Please design the cap that closes the outside of a track robot's drive wheel and turns with it under water. Measure from the wheel's axis at the middle of its web, z outward.

The web is 3 mm thick. It has four open windows between radii 22 and 46, each with a notch 13.6 mm wide whose outer edge lies at radius 50. The notches are 90 degrees apart. Behind the web, gear teeth begin at radius 53.9, and the two pinions that run in them reach out to z -7. The axle's retainer and screw fill radius 18 up to z 14.8. A fixed side cover surrounds the cap with a hole of radius 60.3, and nothing should stand out beyond z 27.

The cap must stay on in use, yet come off for service with a blade and a firm pull of about 50 N, many times over. We need 60,000 a year.

Repeated removal without loose fasteners points to snap hooks moulded on, so the cap is one injection moulding in ABS.

Four hooks, 13 mm wide, pass the notches and catch 0.75 mm behind the web. Each arm is 2.5 mm thick and bends over about 20.5 mm, so the strain is 1.5 x 2.5 x 0.75 / 20.5² = 0.7%, low enough for repeated use. The catch faces slope at 45 degrees, so a pull frees them. Eight posts stand on the web beside the hooks and set the cap's height. The tails end inside the gear teeth without touching them, at z -5, which is 2 mm short of the pinions.

The cap is 118 mm across, which leaves 1.3 mm to the side cover. Its 2.2 mm dished wall clears the retainer by more than 3 mm, and a raised, hollow rim stiffens the edge up to z 24.5. A notch under the rim admits a blade. The face also has a raised centre disc and three grooved ribs.

CAD program (CadQuery, mm):

```python
"""Hub cap. A dished cap with a rim, a spun centre and three grooved ribs."""

import math
import cadquery as cq

SIDES = (-1, 1)  # either side of a hook
WEB = 3
WINDOW_R, NOTCH_R, CAP_HOOK_W = 46, 50, 13
CAP_R, CAP_RIM, CAP_DISH, CAP_DISC_R, CAP_RIB_FROM = 59, 24.5, 20.7, 13, 24


def slope(degrees):
    return math.tan(math.radians(degrees))


def plan(length, width, r=0):
    """A rectangle; its corners have radius r."""
    outline = cq.Sketch().rect(length, width)
    return outline.vertices().fillet(r) if r else outline


def pad(x, y, z, r=0, draft=1):
    """A rib, pad or pocket over the ranges x and y that narrows from z[0] to z[1]."""
    (x0, x1), (y0, y1), d = sorted(x), sorted(y), abs(z[1] - z[0]) * slope(draft)
    root = plan(x1 - x0, y1 - y0, r)
    end = plan(x1 - x0 - 2 * d, y1 - y0 - 2 * d, r and max(r - d, 0.5))
    return (
        cq.Workplane("XY", origin=((x0 + x1) / 2, (y0 + y1) / 2, z[0]))
        .placeSketch(root, end.moved(cq.Location(cq.Vector(0, 0, z[1] - z[0]))))
        .loft(ruled=True)
    )


def about(middle, half):
    return middle - half, middle + half


def across(points, half):
    """A profile of (x, z) points, drawn out along y by half to each side."""
    return cq.Workplane("XZ").polyline(points).close().extrude(half, both=True)


def hook(width, root, catch, tip, thick=2, barb=0.9, ramp=0):
    """A snap arm that hangs from z = root, with its front on x = 0 and a barb toward +x whose face lies at z = catch.
    With a ramp, that face slopes 45 degrees from an edge so far from the arm, and a firm pull frees it."""
    lean, low, high = (root - tip) * slope(0.6), catch - bool(ramp) * (barb - ramp), catch + ramp
    arm = pad((-thick, lean), about(0, width / 2 + lean), (root, tip), draft=0.6)
    return arm.union(across([(-0.5, tip), (0, tip), (barb, low - 0.6), (barb, low), (0, high), (-0.5, high)], width / 2 - 0.5))


def pry_notch():
    """In the hub cap's skirt, under its rim, for a blade"""
    return pad((CAP_R - 3, CAP_R + 3), about(0, 6), (CAP_DISH - 3, CAP_DISH), draft=3).rotate((0, 0, 0), (0, 0, 1), 45)


under, rib_y = CAP_DISH - 2.2, 5.2
cap = (
    cq.Workplane("XZ")
    .polyline([
        (CAP_R - 10, CAP_DISH), (CAP_DISC_R + 0.8, CAP_DISH + 0.6), (CAP_DISC_R, CAP_DISH + 1.4), (CAP_DISC_R - 0.8, CAP_DISH + 0.9), (0, CAP_DISH + 1.8),
        (0, under + 0.8), (CAP_R - 8.2, under), (CAP_R - 3.2, CAP_RIM - 3), (CAP_R - 2, CAP_RIM - 3), (CAP_R - 1.9, under), (CAP_R, under), (CAP_R - 0.1, CAP_RIM - 1),
        (CAP_R - 1, CAP_RIM), (CAP_R - 4, CAP_RIM),
    ])
    .threePointArc((CAP_R - 6.6, CAP_DISH + 1.3), (CAP_R - 10, CAP_DISH))
    .close()
    .revolve(360, (0, 0, 0), (0, 1, 0))
)

rib = pad((CAP_RIB_FROM - 0.5, CAP_R + 6), about(0, rib_y + 0.5), (CAP_DISH - 0.5, CAP_RIM - 0.3), rib_y, 28)
rib = rib.intersect(cq.Workplane("XY").circle(CAP_R - 3.5).extrude(30))
groove = pad((CAP_RIB_FROM + 4, CAP_R - 5), about(0, 1.7), (CAP_RIM, CAP_RIM - 2.4), 1.4, 12)
for angle in (0, 120, 240):
    cap = cap.union(rib.rotate((0, 0, 0), (0, 0, 1), angle))
    cap = cap.cut(groove.rotate((0, 0, 0), (0, 0, 1), angle))

# hooks that catch behind the wheel's web and let go at about 50 N, and posts that stand on it
snap = hook(CAP_HOOK_W, under + 0.8, -WEB / 2, -WEB / 2 - 3.5, 2.5, 1, 0.25).translate((NOTCH_R - 0.25, 0, 0))
posts = [pad((WINDOW_R - 2, WINDOW_R + 3), about(s * 10.5, 1), (under + 0.8, WEB / 2), draft=0.6) for s in SIDES]
for angle in (0, 90, 180, 270):
    for part in (snap, *posts):
        cap = cap.union(part.rotate((0, 0, 0), (0, 0, 1), angle))

cap = cap.cut(pry_notch())

result = cap
```
